Base plate of a small maze robot. Datum: plate centre, x along the axle, front at -y.

- Floor 7.5 mm below the top face; it may rise 6 % behind the axle.
- Wheels: 33 mm diameter, |x| 50 to 70.5, axis 9 mm above the top face.
- M3 pillars: (±61.5, ±21), (±24.8, ±53.3). Screws from below, heads 7 × 0.8.
- M3 sensor posts: (0, -27), (±24, 23.5), and (±24, -23.5), the last two movable 17 mm outward and forward at 45°.
- Motor frame on top: 2.9 mm screws at (±40, ±11.6), 3.1 mm pegs at (±21, 0).
- Sliding 5.5 mm glides: (±21, 37.5).
- Snap-in caster for a 13 mm hole in a 3 mm plate: (0, -49.5).
- Cable tie, 2.5 mm wide, round two 1.6 mm wires: (-40, 37).
- Must turn about the datum inside a 160 mm circle.
- 50 N comes down through the pillars.
- See-through, indoor use, 600 a year.

The plate is flat, full of holes and must be see-through, so I laser it from acrylic without any tool. The caster fixes 3 mm, which puts the underside 4.5 mm above the floor. At the rear edge, 60 mm back, a 6 % rise takes 3.6 mm of that.

Notches 32 mm long leave 98 mm between the wheels, 1 mm clear of each. The flanks taper to the ends, and the ears, rounded at R3, reach 72.7 mm from the centre: a 145 mm circle.

If the four end pillars carry the whole 50 N, half at each end, the bending moment at the axle is 25 × 53.3 = 1,333 N mm. On 91 mm of width that makes 10 MPa, low for acrylic.

M3 and frame screws get 3.4 mm holes, the movable posts 3.2 mm slots and the glides 5.8 mm. Afterwards 7.5 mm recesses, 0.8 deep, are drilled under the two tail pillars, where the rising floor comes closest to the screw heads.

The part in build123d (millimetres):

```python
"""Lower deck; z = 0 is its underside."""

from math import cos, radians, sin
from build123d import *

DECK_T = 3
DECK_END_X, DECK_END_Y = 28.5, 60  # corner between an end and a flank
EAR_X = 74.5  # where the flank would meet the wheel notch
NOTCH_X, NOTCH_Y = 49, 16
FLANK_R, EAR_R = 30, 3
SIDE_PILLAR, END_PILLAR = (61.5, 21), (24.8, 53.3)
M3_CLEAR = 3.4
WAFER_H = 0.8
RECESS_D = 7.5
SENSOR_SLOT_L, SENSOR_SLOT_W, SENSOR_SLOT_ANGLE = 17, 3.2, 45
SADDLE_SCREW = (40, 11.6)
TIE_AT = (-40, 37)
TIE_SLOT = (2.4, 3.5)
TIE_SLOT_R = 0.5
GLIDE_AT = (21, 37.5)
GLIDE_D = 5.5
GLIDE_PLAY = 0.3
PEG_X = 21
CASTER_Y = -49.5
CASTER_D = 13
NOSE_SENSOR_Y, SIDE_SENSOR = -27, (24, 23.5)
BATTERY_WIRE = 1.6
BASE = (Align.CENTER, Align.CENTER, Align.MIN)
SIDES = (1, -1)  # left, right


def pair(x, y):
    return [(side * x, y) for side in SIDES]


def four(x, y):
    return pair(x, -y) + pair(x, y)


PILLARS = four(*SIDE_PILLAR) + four(*END_PILLAR)
SADDLE_SCREWS = four(*SADDLE_SCREW)
GLIDES = pair(*GLIDE_AT)
SENSOR_POSTS = [(0, NOSE_SENSOR_Y)] + four(*SIDE_SENSOR)
SLOT_POSTS = SENSOR_POSTS[1:3]
TAIL_PILLARS = pair(*END_PILLAR)


def deck_outline():
    """The outline with its wheel notches, and the pillars' holes."""
    quarter = [(NOTCH_X, NOTCH_Y), (EAR_X, NOTCH_Y), (DECK_END_X, DECK_END_Y)]
    half = quarter + [(-x, y) for x, y in reversed(quarter)]
    with BuildSketch() as outline:
        Polygon(*half, *[(-x, -y) for x, y in half], align=None)
        fillet([v for v in outline.vertices() if abs(v.Y) > DECK_END_Y - 1], FLANK_R)
        fillet([v for v in outline.vertices() if abs(v.X) > EAR_X - 1], EAR_R)
        with Locations(*PILLARS):
            Circle(M3_CLEAR / 2, mode=Mode.SUBTRACT)
    return outline.sketch


def lower_deck_blank():
    """The lower deck as it is cut, before the tail screws' recesses are drilled."""
    with BuildPart() as deck:
        extrude(deck_outline(), DECK_T)
        with BuildSketch():
            with Locations((0, CASTER_Y)):
                Circle(CASTER_D / 2)
            for x, y in SLOT_POSTS:  # the front side sensors slide outward in slots
                run = SENSOR_SLOT_L / 2 * Vector(cos(radians(SENSOR_SLOT_ANGLE)) * x / abs(x), -sin(radians(SENSOR_SLOT_ANGLE)))
                SlotCenterPoint(Vector(x, y) + run, (x, y), SENSOR_SLOT_W)
            with Locations(*[at for at in SENSOR_POSTS if at not in SLOT_POSTS], *SADDLE_SCREWS, *pair(PEG_X, 0)):
                Circle(M3_CLEAR / 2)
            with Locations(*GLIDES):
                Circle((GLIDE_D + GLIDE_PLAY) / 2)
            with Locations(TIE_AT):
                with Locations(*pair(BATTERY_WIRE + TIE_SLOT[0] / 2, 0)):
                    RectangleRounded(*TIE_SLOT, TIE_SLOT_R)
        extrude(amount=DECK_T, mode=Mode.SUBTRACT)
    return deck.part


blank = lower_deck_blank()
with BuildPart() as deck:
    add(blank)
    with Locations(*TAIL_PILLARS):
        Cylinder(RECESS_D / 2, WAFER_H, align=BASE, mode=Mode.SUBTRACT)

result = deck.part
```
